- Hangs a power unit of about 20 kg on the side of a press frame, turned 15° toward the operator.
- Datum: the frame's outer face, on the press's middle plane, at the lower bolt row. x points outward, y to the rear, z up.
- Frame: M8 threads at y = -70 and 5, z = 0 and 324.
- Unit: M6 threads in the rear face of its back plate, at x = 61, y = 39 and z = 2, 212 and 322. The unit lies in front of that face.
- A 13 mm hose, a 6 mm tube and a 4.4 mm cable leave the unit's left side at x = 25 to 36, y = -42, -17 and -5, z = 170. They rise into the frame between its uprights and must move a little.
- An earth terminal at y = 82, z = 0 stays free.
- Centre of mass: x = 160. The operator also pushes its buttons.
- Indoors; 600 a year.

Two flat faces have to be joined, one along the frame and one 15° off square to it. A single sheet with one bend does that: 4 mm S235, laser-cut, folded through 105° and powder coated.

The long face lies on the frame with four 9 mm holes. The other leg runs outward behind the unit's back plate, with three 6.6 mm holes in line, so the screws go in from the rear.

The piece is 370 mm high, which covers both bolt rows. That height also makes it stiff: 200 N at 160 mm is 32 N·m, and over 324 mm between the rows it pulls with only about 100 N.

The hose, tube and cable pass through a window of 75 x 60 mm with 15 mm corners. With only the powder coat on it, its edge would chafe them as they move, so a push-on rubber edging for 4 mm sheet lines it, 245 mm long and 1.5 mm thick inside the edge. It goes on after coating, before they are led through, and leaves 72 x 57 mm, wide enough for all three to move. Two more windows lighten the sheet. The bend comes well before the earth terminal.

CAD program (CadQuery, mm):

```python
"""Unit bracket. From the frame's outer face, the press's middle plane and the sheet's lower edge, 23 below the lower bolt row; its leg lies behind the unit's back plate."""

import math

import cadquery as cq

POST_X = 430
POST_W = 90
POST_T = 15
POST_OUT = POST_X + POST_W / 2
FACE_Y = 114
INNER_Y = FACE_Y - POST_T
UNIT_ANGLE = math.radians(-15)
UNIT = cq.Plane(
    origin=(484, -100, 0),
    xDir=(math.cos(UNIT_ANGLE), math.sin(UNIT_ANGLE), 0),
    normal=(0, 0, 1),
)
COVER_D = 148
MOUNT_T = 4
MOUNT_Z = 1245
MOUNT_H = 370
UNIT_TIE_Z, UNIT_BOLT_Y = (1268, 1592), (-70, 5)
MOUNT_WINDOW_Y, MOUNT_WINDOW_Z = (-75, 15), ((45, 150), (255, 325))
HANG_X, HANG_Z = 14, (1270, 1480, 1590)
PUMP_Z = 1405
GALLERY_Z = 33.5
HOSE_Z = PUMP_Z + GALLERY_Z


def window(ys, zs, radius=15):
    """A cutter for a rounded window in the long face, which lies on the frame."""
    return (
        cq.Workplane("YZ")
        .center(sum(ys) / 2, sum(zs) / 2)
        .rect(ys[1] - ys[0], zs[1] - zs[0])
        .extrude(MOUNT_T)
        .edges("|X")
        .fillet(radius)
    )


home = cq.Vector(-POST_OUT, 0, -MOUNT_Z)
along, behind = UNIT.xDir, UNIT.yDir
tip = UNIT.toWorldCoords((HANG_X + 16, COVER_D + MOUNT_T / 2, 0)) + home
corner = tip - along * ((tip.x - MOUNT_T / 2) / along.x)

# The sheet's section with sharp corners, then the bend
mitre = MOUNT_T / 2 * along.x / (1 + along.y)
outer_y, inner_y = corner.y + mitre, corner.y - mitre
outer_tip = tip + behind * (MOUNT_T / 2)
inner_tip = tip - behind * (MOUNT_T / 2)
part = (
    cq.Workplane("XY")
    .polyline([
        (0, 4 - INNER_Y),
        (0, outer_y),
        (outer_tip.x, outer_tip.y),
        (inner_tip.x, inner_tip.y),
        (MOUNT_T, inner_y),
        (MOUNT_T, 4 - INNER_Y),
    ])
    .close()
    .extrude(MOUNT_H)
    .edges(cq.selectors.NearestToPointSelector((0, outer_y, MOUNT_H / 2)))
    .fillet(2 * MOUNT_T)
    .edges(cq.selectors.NearestToPointSelector((MOUNT_T, inner_y, MOUNT_H / 2)))
    .fillet(MOUNT_T)
)

tie_holes = (
    cq.Workplane("YZ")
    .pushPoints([(y, z - MOUNT_Z) for z in UNIT_TIE_Z for y in UNIT_BOLT_Y])
    .circle(9 / 2)
    .extrude(MOUNT_T)
)
hang_plane = cq.Plane(
    origin=UNIT.toWorldCoords((HANG_X, COVER_D - 1, 0)) + home,
    xDir=along * -1,
    normal=behind,
)
hang_holes = (
    cq.Workplane(hang_plane)
    .pushPoints([(0, z) for z in HANG_Z])
    .circle(6.6 / 2)
    .extrude(2 * MOUNT_T)
)
part = part.cut(tie_holes).cut(hang_holes)

# The first window is for hose, tube and cable: a push-on rubber edging, 1.5 thick inside, lines it after coating
hose_z = HOSE_Z - MOUNT_Z
part = part.cut(window((-60, 15), (hose_z - 22, hose_z + 38)))
for zs in MOUNT_WINDOW_Z:
    part = part.cut(window(MOUNT_WINDOW_Y, zs))

result = part
```
